A motor's lead comes up out of its top flat and must be turned forward, along the motor, and held there against a pull of 20 N. Take the edge between the top flat and the rear face as zero. The flat is level only from 13.5 mm forward, and heights count from there; behind that it is a drafted casting, which falls by 1.3° to 0.3 mm lower at the rear face, and its edge there has a 1.2 mm chamfer.

The lead's jacket is 4.5 mm across and emerges 7.3 mm ahead of the rear face. Round it lies a rubber lip, 0.9 mm thick and 8.2 mm wide, from 2.9 to 14.6 mm, which should be pressed down by about 0.2 mm. In the rear face there is an M2.5 tapped hole, 5 mm below the top flat; the screw's head is 4.5 mm across and 2.5 mm high. Nothing may stand more than 13 mm above the flat or 16 mm behind the rear face. Ahead of the piece the lead runs on in a 5 mm sleeve. The motor gets warm, up to about 80 °C. Annual quantity 3,000.

The pull is forward, so the clip hooks over the rear face: its 8.5 mm leg bears on the metal, and the screw only keeps the clip down and in place. PA6 is tough enough for the hook and springy enough for jaws, and moulding makes the whole shape in one piece, with one slide for the lead's tunnel and one for the screw's pocket.

The base is 10.2 mm wide and 2 mm thick. The lead comes up through a window 6.6 x 5.4 mm and bends into the jaws. Their bore starts at 4 mm and widens by 1° a side for the slide, so it squeezes the 4.5 mm jacket over its whole length. A 1 mm slit on top lets the jaws give.

A recess underneath presses the rubber lip by 0.2 mm over its whole length. Its roof slopes with the flat, from 0.7 mm deep at 13.5 mm to 0.46 mm at 2.9 mm. A recess 0.7 mm deep all along would press the lip by 0.2 mm only at its front end: at the rear end the flat lies 0.24 mm lower, so the 0.9 mm lip would have 0.94 mm of room and not be pressed at all. The leg's cheeks stand on both sides of the screw's head, which ends 4.5 mm behind the rear face. The jaws stand 8.2 mm high.

The part in CadQuery (millimetres):

```python
"""Lead clip. Lies on the top flat (z = 0) and hooks over the rear face (x = 0); the lead comes up through the window and leaves between the jaws."""

from math import radians, tan
import cadquery as cq

FRAME_FLATS = 38
REAR_LENGTH = 13.5
REAR_ROOM = 9.5
OUTER_DRAFT = 1.3  # the top flat falls by this toward the rear face
NOTCH_WIDTH = 6
LEAD_GRIP_D = 4  # bushing and jaws squeeze the jacket onto its wires
CLIP_WIDTH, CLIP_BASE, CLIP_OVERHANG, CLIP_REACH, CLIP_DRAFT = 10.2, 2, 4.5, 17, 1
CLIP_LEG, CLIP_LEG_LENGTH, CLIP_CHEEK, CLIP_CORNER = 2, 8.5, 1.7, 1.4
CLIP_HEAD_FROM, CLIP_HEAD_STEP, CLIP_DIMPLE_AT, CLIP_DIMPLE_D = -0.6, 0.3, -2.2, 1.2
WINDOW_FROM, WINDOW_WIDTH = 4, 5.4
JAW_FROM, JAW_TO, JAW_SLOPE, JAW_HEIGHT, JAW_ROUND, JAW_SLIT, JAW_AXIS = 10.6, 16.8, 1.4, 8.2, 3, 1, 4.4
CLIP_SCREW_R = 14
CLIP_SCREW_HOLE = 2.8
BUSHING_LIP = 1.1
LIP_RECESS = 0.7


def clip_tunnel(to=CLIP_REACH):
    """The lead's way through the jaws, up to x = to."""
    return (
        cq.Workplane("YZ", origin=(JAW_FROM - 0.5, 0, JAW_AXIS))
        .circle(LEAD_GRIP_D / 2)
        .extrude(to - JAW_FROM + 0.5, taper=-CLIP_DRAFT)
    )


def clip_pocket(to=CLIP_OVERHANG + 1):
    """Between the leg's cheeks, back to x = -to: room for the screw's head, and its hole."""
    room = cq.Workplane("XY").box(
        to - CLIP_LEG, CLIP_WIDTH - 2 * CLIP_CHEEK - 0.4, CLIP_LEG_LENGTH + 1, centered=(False, True, False)
    ).translate((-to, 0, -CLIP_LEG_LENGTH - 1))
    hole = (
        cq.Workplane("YZ", origin=(-CLIP_LEG, 0, CLIP_SCREW_R - FRAME_FLATS / 2))
        .circle(CLIP_SCREW_HOLE / 2)
        .extrude(CLIP_LEG)
    )
    return room.union(hole)


def clip_recess():
    # In the underside, for the bushing's lip; its roof falls with the flat, so that the lip is pressed evenly
    rear, front = REAR_LENGTH - REAR_ROOM - BUSHING_LIP, REAR_LENGTH + BUSHING_LIP
    rear_depth = LIP_RECESS - (REAR_LENGTH - rear) * tan(radians(OUTER_DRAFT))
    return (
        cq.Workplane("XZ")
        .polyline([(rear, 0), (front, 0), (front, LIP_RECESS), (REAR_LENGTH, LIP_RECESS), (rear, rear_depth)])
        .close()
        .extrude(NOTCH_WIDTH / 2 + BUSHING_LIP, both=True)
    )


half, lean = CLIP_WIDTH / 2, tan(radians(CLIP_DRAFT))
plan = [
    (-CLIP_OVERHANG + CLIP_CORNER, -half),
    (CLIP_REACH, -half),
    (CLIP_REACH, half),
    (-CLIP_OVERHANG + CLIP_CORNER, half),
    (-CLIP_OVERHANG, half - CLIP_CORNER),
    (-CLIP_OVERHANG, -half + CLIP_CORNER),
]

clip = cq.Workplane("XY").polyline(plan).close().extrude(CLIP_BASE + CLIP_HEAD_STEP, taper=CLIP_DRAFT)
# the head stands a step above the base
clip = clip.cut(
    cq.Workplane("XY")
    .box(2 * CLIP_REACH, CLIP_WIDTH, CLIP_HEAD_STEP, centered=(False, True, False))
    .translate((CLIP_HEAD_FROM, 0, CLIP_BASE))
)
clip = clip.cut(
    cq.Workplane("XY", origin=(CLIP_DIMPLE_AT, 0, CLIP_BASE)).circle(CLIP_DIMPLE_D / 2).extrude(CLIP_HEAD_STEP)
)

leg_side = (
    cq.Workplane("XZ")
    .moveTo(-CLIP_OVERHANG + 0.1, -1.5)
    .lineTo(-CLIP_OVERHANG - 1, 1)
    .lineTo(0, 1)
    .lineTo(0, 0)
    .lineTo(-CLIP_LEG_LENGTH * lean / 2, -CLIP_LEG_LENGTH)
    .lineTo(-CLIP_LEG + 0.5, -CLIP_LEG_LENGTH)
    .radiusArc((-CLIP_OVERHANG + 0.1, -1.5), 12)
    .close()
    .extrude(CLIP_WIDTH, both=True)
)
leg = cq.Workplane("XY").polyline(plan).close().extrude(-CLIP_LEG_LENGTH, taper=CLIP_DRAFT).intersect(leg_side)

jaws = (
    cq.Workplane("XY", origin=((JAW_FROM + JAW_TO) / 2, 0, 0))
    .rect(JAW_TO - JAW_FROM, CLIP_WIDTH)
    .extrude(JAW_HEIGHT, taper=CLIP_DRAFT)
    .faces(">Z")
    .edges("|X")
    .fillet(JAW_ROUND)
)
# the jaws' front slopes back
jaws = jaws.cut(
    cq.Workplane("XZ")
    .polyline([(JAW_TO, CLIP_BASE), (JAW_TO, JAW_HEIGHT), (JAW_TO - JAW_SLOPE, JAW_HEIGHT)])
    .close()
    .extrude(CLIP_WIDTH, both=True)
)

window = (
    cq.Workplane("XY", origin=((WINDOW_FROM + JAW_FROM) / 2, 0, 0))
    .rect(JAW_FROM - WINDOW_FROM, WINDOW_WIDTH)
    .extrude(CLIP_BASE, taper=-CLIP_DRAFT)
)
slit = (
    cq.Workplane("XY", origin=((JAW_FROM + JAW_TO) / 2, 0, JAW_AXIS))
    .rect(JAW_TO - JAW_FROM + 1, JAW_SLIT)
    .extrude(JAW_HEIGHT - JAW_AXIS, taper=-CLIP_DRAFT)
)

result = (
    clip.union(leg)
    .union(jaws)
    .cut(window)
    .cut(slit)
    .cut(clip_recess())
    .cut(clip_tunnel())
    .cut(clip_pocket())
)
```
